We need the side wall and rim of a mopping robot, 100,000 a year. Datum: body centre at floor level, z up.

- Tray below: top at z 10.9, 230 mm square, corners R86. Its lip, inset 2.6 and 6 high, goes inside. Towers end at z 45 at (±92, ±42) and (54, ±88); 2.6 x 8 screws come up through them, heads at z 43.2.
- The tray's own port wall, 38 wide, fills the (−x, +y) corner up to z 34.5.
- Cover panel: 202.6 square, R72.3, rests at z 55.5. Its 5.6 mm bosses reach z 49 at (±73, ±73) and (±44, 91), screwed from below. Its skirt is 2.4 thick and its underside lies at z 57.6, but at z 56.4 under the mist plate's seat, an oblong of 76.4 x 35.4 centred at (0, 83).
- Grilles on both x sides: 51 x 29 x 1.4, flush, centred at z 36.5. Hooks at ±24.2 catch outward, 9 mm in. Finger push: 50 N.
- Water on top must reach a standpipe at (31.6, 104), bore 7.6, top z 37.

Leave the middle open for the mechanism.

The shell joins tray, panel and grilles and has to keep water out of the middle. I mould it in ABS with 2.4 mm walls and 1° of draft. The core forms the inside, and a slide on each side forms a grille's opening.

The rim ends at z 59. Inside it a groove about 5.5 mm wide runs round the panel at z 55.5. An upstand behind the panel's skirt, 1.15 mm thick and 1.9 high, stops water from running inward. Under the mist plate's seat, beside the sump, it is only 0.7 high for about 60 mm, so water that stands deeper than that can run in there. The seat leaves no room for a higher one. To hold back 1.9 mm there too, the groove's floor outside the skirt must go down by 1.2 mm to z 54.3, and the deck's underside below it to z 51.9; the skirt still rests at z 55.5. A sump 3 mm deeper collects it, and a spout with a 4 mm bore ends at z 33, 4 mm inside the standpipe.

Five bars behind each grille, up to 1.8 mm thick and 6.6 deep, take the finger's push, and two more ribs give the hooks their catch. The deck under the panel is cut away except for ears at the twelve screws. The tray's screws get 6.2 mm of thread in bosses that hang from those ears.

The model, in build123d:

```python
"""Shell."""

import math
from build123d import *

HEIGHT = 60
BODY = 230  # across the wall's foot
CORNER_R = 86
WALL = 2.4  # shell, panel and tray
THIN = 1.8  # inner mouldings
RIB = 1.4
DRAFT = 1
FINE_DRAFT = 0.6  # ribs, bosses and bores
PLAY = 0.2
INSIDE_R = 0.8
TRAY_Z = 8.5  # the tray's underside
FLOOR_Z = TRAY_Z + WALL
RIM_Z = 59
RIM_BEVEL, RIM_BLEND = 1.5, 0.8
GROOVE_INSET, GROOVE_Z = 8, 55.5
DECK_INSET = 17.5
DECK_Z = GROOVE_Z - WALL
PANEL_INSET = 13.7
CEILING_Z = HEIGHT - WALL
UPSTAND_INSET, UPSTAND_Z = PANEL_INSET + WALL + 0.25, CEILING_Z - PLAY
SUMP_AT, SUMP_L, SUMP_W, SUMP_Z = (11, 104), 46, 4.8, 52.5
DRAIN_AT, DRAIN_D = (SUMP_AT[0] + (SUMP_L - SUMP_W) / 2, SUMP_AT[1]), 4
SPOUT_D, SPOUT_Z = DRAIN_D + 2 * RIB, 33
PILOT_D, PILOT_DEEP = 2.1, 7.5
CLEAR_D = 2.9
BOSS_D = 5.6
CASE_SCREWS = [(92, 42), (54, 88), (-92, 42), (-92, -42), (54, -88), (92, -42)]
CASE_TOWER_Z = 45
PANEL_SCREWS = [(73, 73), (-73, 73), (-73, -73), (73, -73), (44, 91), (-44, 91)]  # the last two hold the panel down beside the mist plate's seat
PANEL_BOSS_Z = 49
MIST_Y = 83
PLATE_L = 73
PLATE_W = 32
PLATE_T = 1.8
GRILLE_L, GRILLE_H, GRILLE_T, GRILLE_R, GRILLE_Z = 51, 29, 1.4, 2, 36.5
GRILLE_LEDGE = 1.2
SLOT_PITCH = 16
MULLIONS, MULLION_DEEP = [k * SLOT_PITCH / 2 for k in range(-2, 3)], 8  # the shell's bars behind a grille bear a finger's push
GRILLE_HOOK_W = 6
CATCH_DEEP = 9  # from the outer face to where the hooks catch
GRILLE_HOOK_X = GRILLE_L / 2 - GRILLE_LEDGE - 0.1
BOARD_ANGLE = 45
BOARD_Y = 99
PORT_W, PORT_Z = 38, 34.5
UP = (Align.CENTER, Align.CENTER, Align.MIN)
CUT = Mode.SUBTRACT
LEAN = math.tan(math.radians(DRAFT))
BOARD = Rot(0, 0, BOARD_ANGLE) * Pos(0, BOARD_Y, 0)
GRILLE_X = BODY / 2 - (GRILLE_Z - FLOOR_Z) * LEAN
GRILLES = [Rot(0, 0, a) * Pos(GRILLE_X, 0, GRILLE_Z) * Rot(0, -DRAFT, 0) * Location(Plane.YZ) for a in (0, 180)]


def plan(inset, z):
    """The body's outline at height z, smaller all round by inset."""
    with BuildSketch(Plane.XY.offset(z)) as sketch:
        RectangleRounded(BODY - 2 * inset, BODY - 2 * inset, CORNER_R - inset)
    return sketch.sketch


def oblong(length, width, z, at=(0, 0)):
    with BuildSketch(Plane.XY.offset(z)) as sketch:
        with Locations(at):
            SlotOverall(length, width)
    return sketch.sketch


def oblong_rect(length, width, z, at=(0, 0), angle=0, r=0):
    with BuildSketch(Plane.XY.offset(z)) as sketch:
        with Locations(at):
            RectangleRounded(length, width, r, rotation=angle) if r else Rectangle(length, width, rotation=angle)
    return sketch.sketch


def posts(places, d, root, tip, mode=Mode.ADD, draft=FINE_DRAFT):
    """Round bosses or cored holes, d across at their tip and wider toward their root."""
    wide = d / 2 + abs(tip - root) * math.tan(math.radians(draft))
    with Locations(*[(x, y, min(root, tip)) for x, y, *_ in places]):
        if not draft:
            Cylinder(d / 2, abs(tip - root), align=UP, mode=mode)
        else:
            Cone(*((wide, d / 2) if tip > root else (d / 2, wide)), abs(tip - root), align=UP, mode=mode)


def holes(places, d, z0, z1):
    posts(places, d, z0, z1, CUT, draft=0)


def lead_ins(places, d, z, way, size=0.4):
    """Chamfers at the mouths of holes that run from z, up (1) or down (-1)."""
    posts(places, d, z, z + way * size, CUT, draft=45)


def pilots(places, z, way, deep=PILOT_DEEP):
    holes(places, PILOT_D, z, z + way * deep)
    lead_ins(places, PILOT_D, z, way, 0.25)


def rib(a, b, root, tip, thick=RIB):
    middle, angle = ((a[0] + b[0]) / 2, (a[1] + b[1]) / 2), math.degrees(math.atan2(b[1] - a[1], b[0] - a[0]))
    extrude(oblong_rect(math.dist(a, b), thick, root, middle, angle), tip - root, taper=FINE_DRAFT)


def edges_at(builder, z):
    return builder.edges().filter_by_position(Axis.Z, z - 0.01, z + 0.01)


def grille_opening(side, reach=3):
    """A grille's rebate, and the windows between the bars behind it."""
    place = GRILLES[side < 0]
    with BuildSketch(Plane.XY.offset(-WALL - 0.1), mode=Mode.PRIVATE) as windows:
        RectangleRounded(GRILLE_L - 2 * GRILLE_LEDGE, GRILLE_H - 2 * GRILLE_LEDGE, 1)
        with Locations(*[(x, 0) for x in MULLIONS]):
            Rectangle(THIN, GRILLE_H, mode=CUT)
    with BuildPart(mode=Mode.PRIVATE) as opening:
        extrude(place * oblong_rect(GRILLE_L + PLAY, GRILLE_H + PLAY, -GRILLE_T, r=GRILLE_R + PLAY / 2), reach, (side, 0, 0))
        extrude(windows.sketch.moved(place), WALL, (side, 0, 0))
    return opening.part


def port_notch():
    """Room for the tray's port wall"""
    with BuildPart(mode=Mode.PRIVATE) as notch:
        with BuildSketch(Plane(BOARD * Location(Plane.XZ))):
            with Locations((0, FLOOR_Z)):
                Trapezoid(PORT_W + 2 * PLAY, PORT_Z + PLAY - FLOOR_Z, 90 - 2 * DRAFT, align=(Align.CENTER, Align.MIN))
        extrude(amount=-BODY / 7)
    return notch.part


under_rim = RIM_Z - WALL
with BuildPart() as shell:
    extrude(plan(0, FLOOR_Z), RIM_Z - FLOOR_Z, taper=DRAFT)
    chamfer(shell.edges().group_by(Axis.Z)[-1], RIM_BEVEL)
    extrude(plan(WALL, FLOOR_Z), under_rim - FLOOR_Z, taper=DRAFT, mode=CUT)
    fillet(edges_at(shell, under_rim), INSIDE_R)
    extrude(plan(GROOVE_INSET - 2, under_rim), DECK_Z - under_rim, taper=DRAFT)
    for side in (1, -1):
        for y in (GRILLE_HOOK_X + 0.9, -GRILLE_HOOK_X - 0.9):  # the grilles' hooks catch behind these ribs
            rib((side * (GRILLE_X - CATCH_DEEP + 0.05), y), (side * (GRILLE_X - WALL + 0.6), y), under_rim, GRILLE_Z - GRILLE_HOOK_W / 2 - 1, 1.6)
        for y in MULLIONS:
            rib((side * (GRILLE_X - MULLION_DEEP), y), (side * (GRILLE_X - WALL / 2), y), under_rim, GRILLE_Z - GRILLE_H / 2 - 3, THIN)
    extrude(plan(GROOVE_INSET, RIM_Z), GROOVE_Z - RIM_Z, taper=3 * DRAFT, mode=CUT)
    fillet(shell.faces().filter_by(Plane.XY).sort_by(Axis.Z)[-1].edges(), RIM_BLEND)
    # upstand, lower under the mist plate's seat; sump and spout
    extrude(plan(UPSTAND_INSET, GROOVE_Z), UPSTAND_Z - GROOVE_Z)
    extrude(plan(DECK_INSET, GROOVE_Z), UPSTAND_Z - GROOVE_Z, mode=CUT)
    extrude(oblong(PLATE_L + 4.4, PLATE_W + 4.4, UPSTAND_Z, (0, MIST_Y)), HEIGHT - PLATE_T - THIN - PLAY - UPSTAND_Z, mode=CUT)
    extrude(oblong(SUMP_L + 3, SUMP_W + 3, DECK_Z, SUMP_AT), SUMP_Z - 1.5 - DECK_Z)
    posts([DRAIN_AT], SPOUT_D, SUMP_Z - 1.5, SPOUT_Z)
    chamfer(edges_at(shell, SPOUT_Z), 0.4)
    extrude(oblong(SUMP_L, SUMP_W, GROOVE_Z, SUMP_AT), SUMP_Z - GROOVE_Z, taper=DRAFT, mode=CUT)
    posts([DRAIN_AT], DRAIN_D, SUMP_Z, SPOUT_Z, CUT)
    # the deck under the panel is open but for its screw ears
    with BuildSketch(Plane.XY.offset(DECK_Z)):
        RectangleRounded(BODY - 2 * DECK_INSET, BODY - 2 * DECK_INSET, CORNER_R - DECK_INSET)
        with Locations(*CASE_SCREWS):
            Circle(7, mode=CUT)
        with Locations(*PANEL_SCREWS):
            Circle(10, mode=CUT)
    extrude(amount=WALL, mode=CUT)
    posts(CASE_SCREWS, BOSS_D, DECK_Z, CASE_TOWER_Z)
    pilots(CASE_SCREWS, CASE_TOWER_Z, 1, DECK_Z - CASE_TOWER_Z)
    posts(PANEL_SCREWS, BOSS_D + 4, DECK_Z, PANEL_BOSS_Z - THIN, draft=DRAFT)
    posts(PANEL_SCREWS, BOSS_D + 2 * PLAY, GROOVE_Z, PANEL_BOSS_Z, CUT, DRAFT)
    holes(PANEL_SCREWS, CLEAR_D, PANEL_BOSS_Z - THIN, PANEL_BOSS_Z)
    add([grille_opening(side) for side in (1, -1)], mode=CUT)
    add(port_notch(), mode=CUT)

result = shell.part
```
